A carrier's battery pack is lowered by hand through a hatch and must find its own seat. Lengths are from the hull's middle, positive toward the motors; heights are from the ground.

- Pack: 22 kg, 292 mm along the hull and 164 across, its middle at +40. A handle post 30 wide stands 4 mm out from each long side, from 10 mm above the pack's base.
- Supports: two cross tubes 40 wide at -95 and +95, tops at 140; hull sides 221 apart inside; a bulkhead face at -214.
- Between pack and bulkhead, an upward-facing inlet: body 44 across and 26 deep, four M4 screws on a 56 square.
- A 25 mm strap over the pack, with M4 anchors 386 apart.
- Beside each hull side, a 12 x 12 mm wire bundle passes at 101 from the centre, height 149.
- Water must drain. 60 a year.

The person lowering 22 kg can't see the seat, so the tray is a well whose four walls flare by 20 degrees and lead the pack to a floor with 2 mm of play all round. At 10 mm up the walls have opened to 5.6 mm, which clears the handle posts by 1.6 mm when the pack is centred. Across the hull the posts therefore touch before the pack's base does, and the play there is 1.6 mm.

It is one cross-shaped blank of 2 mm S235, laser-cut and folded. The floor lies on both cross tubes, so the sheet hardly bends under the pack. The side walls rise until they meet the hull's sides, where they are welded; the wires pass in the wedge beneath them.

The end walls stop 34 mm above the floor. One runs into a shelf that reaches the bulkhead and carries the inlet in a 48 mm hole, the other into a lip. Six 5.4 mm holes take M4 clinch nuts for inlet and strap, since nobody can hold a nut below. The walls stop short of the corners, which drain the well.

The model, in build123d:

```python
"""Battery tray. A well with four flared walls. Its sides are welded to the hull's, and its shelf carries the inlet."""

import math
from build123d import *

HULL_W = 226
SIDE_T = 2.5
THIN_T = 2
BEND_R = 2
HULL_IN = HULL_W - 2 * SIDE_T
TIE = 40
TIE_Z = 120
BULKHEAD_Y = -214
PACK_L = 292
PACK_W = 164
INLET_SPAN = 56
INLET_HOLE = 48
TRAY_Z, BAY_Y, BAY_PLAY, FLARE, WELL_H, LIP_END = TIE_Z + TIE / 2, 40, 2, 20, 34, 250  # the well's flared walls guide the pack to its seat
TRAY_RELIEF = 3  # the walls stop short of the corners, which drain the well
SHELF_Z = TRAY_Z + THIN_T + WELL_H
STRAP_X = 25
STRAP_SPAN = 386
INLET_AT, CLINCH_HOLE = (-35, -158), 5.4
SIDES = (-1, 1)
INLET_HOLES = [(INLET_AT[0] + u * INLET_SPAN / 2, INLET_AT[1] + v * INLET_SPAN / 2) for u in SIDES for v in SIDES]
STRAP_HOLES = [(STRAP_X, BAY_Y + s * STRAP_SPAN / 2) for s in SIDES]


def folded_strip(corners, width, thickness=THIN_T):
    """Sheet or webbing, bent at the corners (y, z) of its middle line."""
    with BuildPart() as strip:
        with BuildLine(Plane.YZ) as middle:
            FilletPolyline(*corners, radius=BEND_R + thickness / 2)
        path = middle.wire()
        with BuildSketch(Plane(path @ 0, x_dir=(1, 0, 0), z_dir=path % 0)):
            Rectangle(width, thickness)
        sweep(path=path)
    return strip.part


def well_foot(size):
    """From the well's middle to where the middle lines of floor and wall meet, for a pack of that size."""
    return size / 2 + BAY_PLAY + THIN_T / 2 * math.tan(math.radians(90 - FLARE) / 2)


def tray_corners():
    """Middle lines, from the well's middle: to the side, to the shelf at the bulkhead, and to the lip at the back."""
    low, high, lean = TRAY_Z + THIN_T / 2, SHELF_Z - THIN_T / 2, math.tan(math.radians(FLARE))
    x, y, wall = well_foot(PACK_W), well_foot(PACK_L), HULL_IN / 2 - THIN_T / 2 * math.cos(math.radians(FLARE))
    ends = [[(BAY_Y, low), (BAY_Y + s * y, low), (BAY_Y + s * (y + lean * WELL_H), high), (end, high)] for s, end in zip(SIDES, (BULKHEAD_Y, LIP_END))]
    return [(0, low), (x, low), (wall, low + (wall - x) / lean)], *ends


side, front, back = tray_corners()
with BuildPart() as tray:
    add(folded_strip(front[:0:-1] + back[1:], PACK_W + 2 * (BAY_PLAY - TRAY_RELIEF)))
    with Locations(Pos(0, BAY_Y) * Rot(0, 0, 90)):
        add(folded_strip([(-x, z) for x, z in side[:0:-1]] + side[1:], PACK_L + 2 * (BAY_PLAY - TRAY_RELIEF)))
    with Locations((*INLET_AT, SHELF_Z)):
        Hole(INLET_HOLE / 2, THIN_T)
    with Locations(*[(x, y, SHELF_Z) for x, y in INLET_HOLES + STRAP_HOLES]):
        Hole(CLINCH_HOLE / 2, THIN_T)  # M4 clinch nuts

result = tray.part
```
